A drone's 21 g camera gimbal hangs from this plate, which floats on four soft dampers so that rotor shake stays out of the picture. Datum: the gimbal's vertical axis, y toward the tail; mm.
- Dampers at (±12, -12) and (±12, 11.5). Each is silicone of 30 Shore A, with a neck 2.6 in diameter and 1.0 long between two 3.8 heads.
- A 12 mm motor bolts up against the underside with two M1.4 screws at x = ±3.3.
- Cable looms pass through the middle; the largest plug is 2.8 across. Once it is through, a slit nylon bush made for a 3 mm hole is glued in round the looms, to keep them off the metal's edge.
- Room: 33 x 33 in plan, with cables crossing above.
- A 50 g knock puts 10 N on the plate.
- Keep it light: the whole aircraft must stay under 249 g. 50,000 a year.

A flat, light, stiff part in this number is a stamping. I use 5052-H32 aluminium, 1 mm thick to fill the dampers' necks, and anodise it.

The dampers' heads won't go through a 2.6 mm hole without being forced. So each hole opens to the plate's side through a slot 1.9 mm wide: the soft neck squeezes in sideways, then sits in its round seat and can't drift out.

Between the four corners the plate does little, so the outline is waisted at the sides and notched front and rear. That leaves four arms running from the motor to the dampers, 30 x 29.5 mm overall.

In the middle a 3 mm hole passes the 2.8 mm plug, with a 1.5 mm screw hole on either side. All holes are pierced before the outline is blanked, so they keep their places relative to each other.

The model, in CadQuery:

```python
"""Damper plate."""

import cadquery as cq

YAW_Y = -45
GIMBAL_HOLES = 3.3
PLATE_T = 1
DAMPER_X = 12
DAMPER_Y = (-57, -33.5)
DAMPER_NECK = 2.6
DAMPER_SLOT = 1.9
LEAD_BORE = 3


def whole(half):
    """The corners of a symmetric outline from those of its +x half, nose first."""
    return [*half, *((-x, y, r) for x, y, r in reversed(half) if x)]


def plate_outline():
    x, (y0, y1) = DAMPER_X + 3, (y - YAW_Y for y in DAMPER_Y)
    front, rear = (
        [
            (x, y - DAMPER_SLOT / 2, 0.6),
            (DAMPER_X, y - DAMPER_SLOT / 2, 0.4),
            (DAMPER_X, y + DAMPER_SLOT / 2, 0.4),
            (x, y + DAMPER_SLOT / 2, 0.6),
        ]
        for y in (y0, y1)
    )  # a damper's neck slips in from the side
    return whole([
        (0, y0 + 3, 4),
        (x - 6, y0 - 3, 2),
        (x, y0 - 3, 0.9),
        *front,
        (x, y0 + 3, 0.9),
        (x - 6, (y0 + y1) / 2, 5),
        (x, y1 - 3, 0.9),
        *rear,
        (x, y1 + 3, 0.9),
        (x - 6, y1 + 3, 2),
        (0, y1 - 3, 4),
    ])


def at_corner(edge, corners):
    """Whether an upright edge stands on one of the corners (x, y)."""
    c = edge.Center()
    return any(abs(c.x - x) < 0.01 and abs(c.y - y) < 0.01 for x, y in corners)


corners = plate_outline()
plate = cq.Workplane("XY").polyline([(x, y) for x, y, _ in corners]).close().extrude(PLATE_T)

for radius in sorted({r for _, _, r in corners}):
    rounded = [(x, y) for x, y, r in corners if r == radius]
    plate = plate.edges("|Z").filter(lambda e: at_corner(e, rounded)).fillet(radius)

plate = (
    plate.faces(">Z")
    .workplane(origin=(0, 0, PLATE_T))
    .pushPoints([(0, 0)])
    .hole(LEAD_BORE)
    .pushPoints([(GIMBAL_HOLES, 0), (-GIMBAL_HOLES, 0)])
    .hole(1.5)
    .pushPoints([(s * DAMPER_X, y - YAW_Y) for s in (1, -1) for y in DAMPER_Y])
    .hole(DAMPER_NECK)
)

result = plate
```
